- Covers the logic board of an automatic transfer switch; its nose passes a front plate's 46 mm window.
- Datum: x from the first pole block's left face, y from the rail's middle, z from the mounting face.
- Pole decks carry it at z 39.
- Logic board: x 3 to 204, y ±20, z 48 to 49.6. Eight live sensing fingers, 0.4 thick, run to it from the lower terminals, at x 9.5 and every 26 on. Above z 39 they reach out to y −25.7, and beside the nose they rise to z 44.3; the wings must clear and cover them. The drive begins at x 208; wires pass there within y ±20.6, up to z 58.
- End plate, x −2.5 to −0.1: 45 wide to z 44, 40 wide from z 46 to 56.5.
- Terminal shrouds start at y ±31; no finger may enter between.
- Posts for 2.9 screws, tops at z 65: (18, −7.5), (89, −4), (180.5, −8).
- Fascia 205 x 40.6 x 1.2, front at z 73.5, from x 0.5. Eight legs, 6 wide, at x 13, 73, 133, 193 and y ±18; barbs 1.85 behind it.
- Dials, 7.7 diameter: (47.5, 7), (74, 7), (103.5, 1), (130, 1). Each has a 20° lug and turns 240°.
- Polycarbonate light pipes, 2.5: x 173 and 188, y 13.5 and −1.5.
- Option switch: (15.5, 6), 11.6 x 9.8, top at z 54.6.
- IP20, 20,000 a year.

The case has to fit a 46 mm window, close the gap to the shrouds and give access to dials, lamps and switch. Its many openings suit a moulding. Flame-retardant polycarbonate also lets the light pipes be welded in, as they are polycarbonate too.

All features draw along z. With 0.5° of draft the nose is 45.4 mm high at its root and 44.8 at the front, so the window clears it by at least 0.3 mm a side. A low wing over each pole carries the cover on to y ±30.8, beside the shrouds.

The front wall is 1.8 mm thick, so the fascia's barbs catch behind it with 0.05 mm of play. The three screws sit in wells under the fascia, out of reach until it is unsnapped.

Behind each dial hole a 100° rib stops the 20° lug, which leaves the 240° of travel. A collar runs from the option window to 1 mm before the switch, and keeps a screwdriver off the board around it.

CAD program (build123d, mm):

```python
"""Controller case."""

from math import cos, radians, sin
from build123d import *

PITCH = 26
BLOCK_W = 4 * PITCH
BLOCK_X = (BLOCK_W / 2, 3 * BLOCK_W / 2)  # switch I, switch II
POLES = [(k - 1.5) * PITCH for k in range(4)]
POLE_X = [block + pole for block in BLOCK_X for pole in POLES]
LEFT_X = -2.5
DRIVE_X = 2 * BLOCK_W
NOSE_Y = 22.7  # DIN 43880 nose, 45 high; at its root, before draft
SHOULDER_Z, FRONT_Z = 48, 73.5
WALL = 2
THIN = 1.5
DRAFT = 0.5
GAP = 0.1
EDGE_R = 0.5
ROOT_R = 0.8
BOSS_D = 6.4
CLEAR_D = 3.2
RIM_Z = 39
DECK_Y = 30.8
SHROUD_X = 11
END_PLATE_Z, END_NECK_Y, END_KNEE_Z, END_FOOT_Z = 56.5, 20, (44, 46), (12, 14)
CASE_WALL, FASCIA_T, FASCIA_X, FASCIA_Y = 1.8, 1.2, (0.5, 205.5), 20.3
FASCIA_LEG_X = (13, 73, 133, 193)
FASCIA_LEG_W = 6
FASCIA_LEG_Y = (17.6, 18.6)
CEILING_Z = FRONT_Z - FASCIA_T - CASE_WALL
WING_Y, WING_STEP_Z, WING_ROOF_Z, WING_POCKET_X, WING_POCKET_Y = 28.3, 42, 44.6, (4.8, 11), 23.6
LOGIC_Z = 48
BOARD_T = 1.6
LOGIC_TOP = LOGIC_Z + BOARD_T
CASE_SCREWS = [(18, -7.5), (89, -4), (180.5, -8)]
CASE_POST_Z = 65
DIALS = [(47.5, 7), (74, 7), (103.5, 1), (130, 1)]  # voltage, tolerance, failure timer, return timer
DIAL_SWING = 120
DIAL_D = 8
DIAL_STOP_R = (5.3, 6.7)
DIAL_LUG = (80, 100)
LAMPS, LAMP_D = [(x, y) for y in (13.5, -1.5) for x in (173, 188)], 2.5
OPTION_AT = (15.5, 6)
OPTION_W = 13
OPTION_H = 10.5
OPTION_WELL_Z = LOGIC_TOP + 6
PASSAGE_Y, PASSAGE_Z = 20.6, 58  # for links and wires, between controller and drive


def polar(radius, angle):
    return radius * cos(radians(angle)), radius * sin(radians(angle))


def rect(x0, x1, y0, y1, r=0):
    with BuildSketch() as sketch:
        with Locations(((x0 + x1) / 2, (y0 + y1) / 2)):
            Rectangle(abs(x1 - x0), abs(y1 - y0))
        if r:
            fillet(sketch.vertices(), r)
    return sketch.sketch


def discs(d, *places):
    with BuildSketch() as sketch:
        with Locations(*(places or [(0, 0)])):
            Circle(d / 2)
    return sketch.sketch


def sector(inner, outer, start, end):
    with BuildSketch() as sketch:
        with BuildLine():
            for radius in (inner, outer):
                CenterArc((0, 0), radius, start, end - start)
            for angle in (start, end):
                Line(polar(inner, angle), polar(outer, angle))
        make_face()
    return sketch.sketch


def prism(sketch, start, end, plane=Plane.XY, mode=Mode.ADD):
    """Straight extrusion between two offsets of a plane."""
    add(extrude(plane.offset(start) * sketch, end - start, dir=plane.z_dir, mode=Mode.PRIVATE), mode=mode)


def pierce(sketch, start, end, plane=Plane.XY):
    prism(sketch, start, end, plane, Mode.SUBTRACT)


def tapered(sketch, root, tip, draft=DRAFT, plane=Plane.XY, r=0, tip_r=0):
    """Drafted extrusion: the sketch's size at its root, narrower toward its tip; r rounds its corners, tip_r the rim of its tip."""
    body = extrude(sketch, abs(tip - root), taper=draft, mode=Mode.PRIVATE)
    if r:
        body = body.fillet(r, body.edges().group_by(Axis.Z)[1])
    if tip_r:
        body = body.fillet(tip_r, body.edges().group_by(Axis.Z)[-1])
    return plane.offset(root) * (body if tip > root else body.mirror(Plane.XY))


def pad(sketch, root, tip, draft=DRAFT, plane=Plane.XY, mode=Mode.ADD, **radii):
    add(tapered(sketch, root, tip, draft, plane, **radii), mode=mode)


def pocket(sketch, mouth, floor, draft=DRAFT, plane=Plane.XY, **radii):
    pad(sketch, mouth, floor, draft, plane, Mode.SUBTRACT, **radii)


def end_plate_outline(play=0.0):
    """Seen from the side, as (Y, Z)."""
    y, neck, (knee, throat), (sole, foot) = NOSE_Y - 2 * GAP, END_NECK_Y + play, END_KNEE_Z, END_FOOT_Z
    half = (y, foot), (y, knee + play), (neck, throat + play), (neck, END_PLATE_Z + play)
    with BuildSketch() as sketch:
        with BuildLine():
            Polyline(*half, *[(-across, z) for across, z in half[::-1]])
            ThreePointArc((-y, foot), (0, sole), (y, foot))
        make_face()
    return sketch.sketch


def option_window(grow=0.0):
    x, y = OPTION_AT
    return rect(x - OPTION_W / 2 - grow, x + OPTION_W / 2 + grow, y - OPTION_H / 2 - grow, y + OPTION_H / 2 + grow)


def case_outline():
    return rect(LEFT_X, DRIVE_X - GAP, -NOSE_Y, NOSE_Y, ROOT_R)


right, inner, wing = DRIVE_X - GAP, NOSE_Y - CASE_WALL, SHROUD_X - GAP
with BuildPart() as case:
    pad(case_outline(), RIM_Z, FRONT_Z, tip_r=0.4)
    for s in (1, -1):
        prism(rect(0.4, right - 0.3, s * (inner + 1), s * DECK_Y), RIM_Z, RIM_Z + THIN)
        with Locations(*[(x, 0) for x in POLE_X]):  # a ribbed wing over each pole
            pad(rect(-wing, wing, s * (inner + 1), s * WING_Y), RIM_Z, SHOULDER_Z)
            pad(rect(-wing, wing, s * (WING_Y - 1), s * DECK_Y), RIM_Z, WING_STEP_Z)
            pocket(rect(THIN - wing, wing - THIN, s * (inner - 1), s * (WING_Y - THIN)), RIM_Z, WING_ROOF_Z)
            for side in (1, -1):
                pierce(rect(side * WING_POCKET_X[0], side * WING_POCKET_X[1], s * WING_POCKET_Y, s * (WING_Y - THIN)), SHOULDER_Z - WALL, SHOULDER_Z)
    pocket(rect(LEFT_X + CASE_WALL, right - CASE_WALL, -inner, inner), RIM_Z, CEILING_Z, tip_r=ROOT_R)
    pierce(end_plate_outline(0.15), LEFT_X - 1, GAP, Plane.YZ)
    pierce(rect(LEFT_X - 1, GAP, -DECK_Y, DECK_Y), RIM_Z, END_KNEE_Z[0] + 0.15)
    pocket(rect(right - 2 * WALL, right + 1, -PASSAGE_Y - GAP, PASSAGE_Y + GAP), RIM_Z, PASSAGE_Z)
    pierce(rect(FASCIA_X[0] - GAP, FASCIA_X[1] + GAP, -FASCIA_Y - GAP, FASCIA_Y + GAP, EDGE_R), FRONT_Z - FASCIA_T, FRONT_Z)
    pad(option_window(1.4), CEILING_Z, OPTION_WELL_Z)
    pocket(option_window(), FRONT_Z, LOGIC_TOP)
    pad(discs(BOSS_D + 2 * THIN, *CASE_SCREWS), CEILING_Z, CASE_POST_Z)
    pocket(discs(BOSS_D, *CASE_SCREWS), FRONT_Z, CASE_POST_Z + WALL)
    pierce(discs(CLEAR_D, *CASE_SCREWS), CASE_POST_Z, FRONT_Z)
    with Locations(*DIALS):
        pierce(discs(DIAL_D), CEILING_Z, FRONT_Z)
        prism(sector(*DIAL_STOP_R, DIAL_LUG[1] + DIAL_SWING, DIAL_LUG[0] + 360 - DIAL_SWING), CEILING_Z - THIN, CEILING_Z)  # end stop
    pierce(discs(LAMP_D + GAP, *LAMPS), CEILING_Z, FRONT_Z)
    with Locations(*[(x, 0) for x in FASCIA_LEG_X]), PolarLocations(0, 2):
        pierce(rect(-FASCIA_LEG_W / 2 - 0.3, FASCIA_LEG_W / 2 + 0.3, FASCIA_LEG_Y[0] - 0.8, FASCIA_LEG_Y[1] + GAP), CEILING_Z, FRONT_Z)

result = case.part
```
